So that a dryer's knob can't be turned back, a ratchet of 60 teeth, 0.7 mm deep on a 19.8 mm root radius, needs a pawl that springs into it by itself. Take the tooth's root as datum, with heights from the housing's back: the ratchet spans 20.2 to 24 mm; a peg of 7 x 2 mm at its foot, 8 mm high, with 0.5 mm corner radii and 0.6° of draft a side, stands on a post at 17.7 mm, its middle 20.5 mm back along the tangent and 5.2 mm outward; a gear of 26.5 mm radius turns above 23 mm, and may come 0.3 mm lower; a fixed plate lies at 32.1 mm. Turned back with 1 N m, a tooth pushes with 50 N toward the peg. The dryer's maker uses 300,000 a year.

One acetal moulding can be both pawl and spring. The arm is 1.2 mm thick, 4.5 mm wide and about 16 mm long, and slopes 20° down to the ratchet. It's moulded 0.6 mm further in than it sits at a root, which presses it there with about 0.8 N.

Turned back, the tooth pushes the arm end-on toward the peg, and the slope draws the tip deeper in. About 53 N on 5.4 mm² is 10 MPa. As a strut fixed at the hub and pinned at the tip, the arm would buckle at about 130 N.

The arm ends at 22.2 mm, so it covers 2 mm of the ratchet and stays 0.5 mm clear of the gear at its lowest. The hub stands outside the gear, so it can rise to 0.3 mm below the plate, which traps it. Its slot is 0.09 mm tight on the peg and has a moulding draft of 0.6°.

The model, in CadQuery:

```python
"""Pawl. Its arm springs, and its hub is pressed onto the housing's peg, under the plate. Z = 0 is its foot"""

from math import cos, radians, sin, tan
import cadquery as cq

PLATE_T = 0.91
FACE_Z = 33
RIM_Z = FACE_Z - PLATE_T
WALL, CORE_DRAFT = 2, 0.6
PRESS_FIT = 0.09
END_PLAY = 0.3
PAWL_L, PAWL_T, PAWL_W, PAWL_ANGLE, PAWL_PRESS = 17, 1.2, 4.5, 20, 0.6
PAWL_Z = 17.7
PEG_L = 7
PAWL_WALL = 1.6
PEG_AT = (-PAWL_L * cos(radians(PAWL_ANGLE)) - PEG_L / 2 - 1, PAWL_L * sin(radians(PAWL_ANGLE)) - PAWL_PRESS)

hub_l, hub_w = PEG_L + 2 * PAWL_WALL, WALL + 2 * PAWL_WALL
left, right = PEG_AT[0] - hub_l / 2, PEG_AT[0] + hub_l / 2
bottom, top = PEG_AT[1] - hub_w / 2, PEG_AT[1] + hub_w / 2

# The arm runs from its upright tip at X = 0 up to the hub's right side
tip_low = -PAWL_PRESS
tip_high = tip_low + PAWL_T / cos(radians(PAWL_ANGLE))
rise = -right * tan(radians(PAWL_ANGLE))

hub_vertices = cq.selectors.BoxSelector((left - 0.1, bottom - 0.1, -1), (right + 0.1, top + 0.1, 1))
arm_roots = cq.selectors.BoxSelector(
    (right - 0.1, tip_low + rise - 0.1, -1), (right + 0.1, tip_high + rise + 0.1, 1)
)

outline = (
    cq.Sketch()
    .polygon(
        [
            (left, bottom),
            (right, bottom),
            (right, tip_low + rise),
            (0, tip_low),
            (0, tip_high),
            (right, tip_high + rise),
            (right, top),
            (left, top),
            (left, bottom),
        ]
    )
    .vertices(hub_vertices - arm_roots)
    .fillet(1)
    .reset()
    .vertices(arm_roots)
    .fillet(0.6)
    .reset()
)
pawl = cq.Workplane("XY").placeSketch(outline).extrude(PAWL_W, taper=CORE_DRAFT)

hub = (
    cq.Workplane("XY", origin=(PEG_AT[0], PEG_AT[1], PAWL_W))
    .placeSketch(cq.Sketch().rect(hub_l - 0.5, hub_w - 0.5).vertices().fillet(1).reset())
    .extrude(RIM_Z - END_PLAY - PAWL_Z - PAWL_W, taper=CORE_DRAFT)
)

peg_hole = (
    cq.Workplane("XY", origin=(PEG_AT[0], PEG_AT[1], 0))
    .placeSketch(
        cq.Sketch().rect(PEG_L - PRESS_FIT, WALL - PRESS_FIT).vertices().fillet(0.5 - PRESS_FIT / 2).reset()
    )
    .extrude(RIM_Z - PAWL_Z, taper=CORE_DRAFT)
)

result = pawl.union(hub).cut(peg_hole)
```
